- Datum: midway between two dowels, at the height of their shoulders; y runs through both.
- The part carries a ceramic ring that holds the two middle needle rows of a wafer probe card.
- Dowels at y = ±21.5 mm: bodies 7 mm across, with spigots of 4.99 mm standing 2 mm above the shoulders. They are fixed in a steel plate that expands 10 µm per metre and kelvin.
- An M3 screw through each dowel pulls ring and part down together.
- Ring: 14 × 48 mm, corners of 3 mm radius, underside 2.5 mm above the shoulders. It is set in cement and must be held sideways.
- A microscope looks up through the middle, over 3 × 32 mm.
- Load: 173 needles × 22 mN = 3.8 N towards the dowels. Tips must stay level within 20 µm.
- Room: 20 × 54 mm, nothing below the shoulders.
- Range 20 to 85 °C. We need 300 a year.

The base must set the ring's height and place, and keep both when the card warms up. I mill it from 430 stainless, which expands like the plate under the dowels. Aluminium would grow 13e-6 × 65 K × 43 mm = 0.036 mm more between the dowels. The spigots have only 0.01 mm of play, so a joint would be driven to slip.

The block is 17 × 53 × 3.5 mm, with a nest 1 mm deep. The 2.5 mm floor takes the 2 mm spigots in reamed 5 mm holes, and they end 0.5 mm short of the ring. Even without the ring's help, the slotted floor bends only 3.8 × 43³ / (48 × 200,000 × 18) = 0.00175 mm.

The nest is 14.2 × 48.2 mm, which leaves 0.1 mm for cement on each side. Its 3 mm corners are ones a cutter can leave. The sight slot is 3 × 32 mm. The outside is blackened.

The part in FreeCAD (millimetres):

```python
"""Head base."""

import FreeCAD as App
import Part
from FreeCAD import Vector

SIGHT_W, SIGHT_L = 3, 32  # slot through which the head's tips are seen from the tester side
CLEAR = {2: 2.4, 3: 3.4}  # clearance holes, by thread
CORNER_R = 1
DOWELS = {3: {"bore": 3.2, "spigot": 5, "body": 7, "passage": 7.4},
          5: {"bore": 5.3, "spigot": 7, "body": 9, "passage": 9.4}}  # by thread
SCREW_Y = 21.5
BASE_W, BASE_L, BASE_T = 17, 53, 3.5
NEST_DEPTH, NEST_PLAY = 1, 0.2  # the ring's cement fills the play
RING_W = 14
RING_L = 48
RING_R = 3
SCREWS = {3: [(0, y) for y in (-SCREW_Y, SCREW_Y)]}


def rounded_box(width, length, radius, thickness, z=0):
    """A box centred on the Z axis, with its upright edges rounded."""
    box = Part.makeBox(width, length, thickness, Vector(-width / 2, -length / 2, z))
    upright = [e for e in box.Edges if e.BoundBox.ZLength > thickness / 2]
    return box.makeFillet(radius, upright)


def head_plate(width, length, radius, thickness):
    """A layer of the head, with the sight slot and two screw holes."""
    plate = rounded_box(width, length, radius, thickness)
    r = SIGHT_W / 2
    y = SIGHT_L / 2 - r
    slot = Part.Wire([
        Part.LineSegment(Vector(r, -y, 0), Vector(r, y, 0)).toShape(),
        Part.Arc(Vector(r, y, 0), Vector(0, y + r, 0), Vector(-r, y, 0)).toShape(),
        Part.LineSegment(Vector(-r, y, 0), Vector(-r, -y, 0)).toShape(),
        Part.Arc(Vector(-r, -y, 0), Vector(0, -y - r, 0), Vector(r, -y, 0)).toShape(),
    ])
    plate = plate.cut(Part.Face(slot).extrude(Vector(0, 0, thickness)))
    for sx, sy in SCREWS[3]:
        plate = plate.cut(Part.makeCylinder(CLEAR[3] / 2, thickness, Vector(sx, sy, 0)))
    return plate


base = head_plate(BASE_W, BASE_L, CORNER_R, BASE_T)
base = base.cut(rounded_box(RING_W + NEST_PLAY, RING_L + NEST_PLAY, RING_R, NEST_DEPTH, BASE_T - NEST_DEPTH))
for x, y in SCREWS[3]:
    base = base.cut(Part.makeCylinder(DOWELS[3]["spigot"] / 2, BASE_T, Vector(x, y, 0)))

result = base.removeSplitter()
Part.show(result)
```
